A warehouse lifting robot carries its lift on a flat deck above the steel base plate of a welded frame, and this support holds the deck up at one of twelve points. Below, it locates in a 12 mm hole through the 6.35 mm plate, whose underside must stay flush. The deck's underside lies 28.65 mm above the plate; an M8 screw comes down through a 10 mm hole in the deck and reaches 14 mm below that face. The most loaded support carries about 1.7 kN, and up to 4.6 kN when the goods sit off centre in a hard stop. All twelve seats must end up in one plane although the frame warps as it is made. We need 3,000 a year, for dry indoor use.

The support has to become part of a welded frame, so it is mild steel S235, turned from 25 mm bar. A spigot of 11.7 by 5 drops into the plate's 12 mm hole and places the pillar for welding. It ends 1.35 short of the underside, so nothing stands out below.

Strength does not set the diameter: 4,600 N on the 440 mm² round the thread is under 11 MPa. The 25 mm gives a seat 7.5 wide round the deck's 10 mm hole and a good length of weld at the foot.

The top is plain and flat, because it is faced together with the others once the frame is welded; that brings all the seats into one plane. The pillar is therefore turned to 30.65 above the plate, 2 over its finished height. Turned to 28.65, it would have no metal for that cut: a low seat would not clean up, or the deck would sit too low. Two of the twelve supports hold dowels instead of screws and are a piece of their own; their designer is asked for the same 2 on top.

From the raw face the M8 thread is 19 deep, and the drill runs on to about 23. That leaves 8 of solid metal above the plate. The facing leaves 17 of thread, 3 more than the screw reaches; a seat that stands 2 high loses 4 and keeps 15, still 1 more than the screw needs.

The part in CadQuery (millimetres):

```python
"""Pillar."""

import cadquery as cq

PLATE = 6.35
LEAD_IN = 0.5
PITCH = {3: 0.5, 4: 0.7, 5: 0.8, 6: 1, 8: 1.25, 10: 1.5}  # ISO 261
TAP_DRILL = {3: 2.5, 4: 3.3, 5: 4.2, 6: 5, 8: 6.8, 10: 8.5}
GROUND = 20
FLOOR = GROUND + PLATE  # top of the base plate
PILLAR_D = 25
PILLAR_SPIGOT = 12
DECK_Z = 55


def drilled_depth(size, depth):
    return depth + 3 * PITCH[size]


FACING = 2  # stock on top, for facing all the seats once the frame is welded
PILLAR_L, PILLAR_THREAD = DECK_Z - FLOOR + FACING, 17 + FACING  # as turned

pillar = (
    cq.Workplane("XY")
    .circle(PILLAR_D / 2)
    .extrude(PILLAR_L)
    .faces("<Z")
    .workplane()
    .circle((PILLAR_SPIGOT - 0.3) / 2)
    .extrude(5)
    .faces("<Z")
    .edges()
    .chamfer(LEAD_IN)
    .faces(">Z")
    .workplane()
    .hole(8, PILLAR_THREAD)
    .faces(">Z")
    .workplane()
    .hole(TAP_DRILL[8], drilled_depth(8, PILLAR_THREAD))
)

result = pillar
```
